This piece carries current, gas and welding wire from a torch's body to its tip, and sets the angle at which the wire leaves.

Datum: floor of a socket in the torch body, on the body's axis.
- Socket: 12.1 mm across, 20 mm deep, brazed.
- An insulating bush surrounds the piece as far as 38.2 mm, so it must be straight there.
- The front end lies 161 mm forward and 87 mm to the side, pointing 55° off the axis.
- The tip holder screws on with M12 × 1 and is tightened against the end face, which passes the current and seals the gas. Holder and nozzle cover the last 12 mm.
- A 4 mm steel liner must slide through, with gas flowing round it.
- Current: 350 A. Hot, with spatter.

400 a year, and spares as it wears.

One copper tube does all three jobs: its wall carries the current, its bore the gas and the wire liner. At 12 mm outside and 6 mm inside it has 85 mm² of copper, about 4.1 A/mm² at 350 A; under the thread about 63 mm² are left, or 5.6 A/mm². The 3 mm wall also leaves metal under the M12 × 1 thread and gives the tip holder a broad end face to bear on.

Round the 4 mm liner the bore leaves π/4 × (6² − 4²) ≈ 16 mm² for gas.

The tube is straight for 48 mm, through socket and bush. It then bends 55° on a 100 mm radius and ends with 54 mm straight, which puts the end at 161 and 87 mm. One wide bend keeps the liner's friction low, and at more than eight tube diameters the thick wall bends without collapsing. The last straight leaves room for holder and nozzle.

CAD program (CadQuery, mm):

```python
"""Torch neck."""

import math

import cadquery as cq

NECK_D = 12
NECK_BORE = 6
NECK_STRAIGHT = 48
NECK_R = 100
NECK_ANGLE = 55
NECK_TAIL = 54
d = NECK_D
bore = NECK_BORE
start = 0
short = 0

bend = math.radians(NECK_ANGLE)
path = (
    cq.Workplane("XZ")
    .moveTo(start, 0)
    .lineTo(NECK_STRAIGHT, 0)
    .tangentArcPoint(
        (NECK_R * math.sin(bend), -NECK_R * (1 - math.cos(bend))), relative=True
    )
    .polarLine(NECK_TAIL - short, -NECK_ANGLE)
)

tube = (
    cq.Workplane("YZ", origin=(start, 0, 0))
    .circle(d / 2)
    .circle(bore / 2)
    .sweep(path)
)

result = tube
```
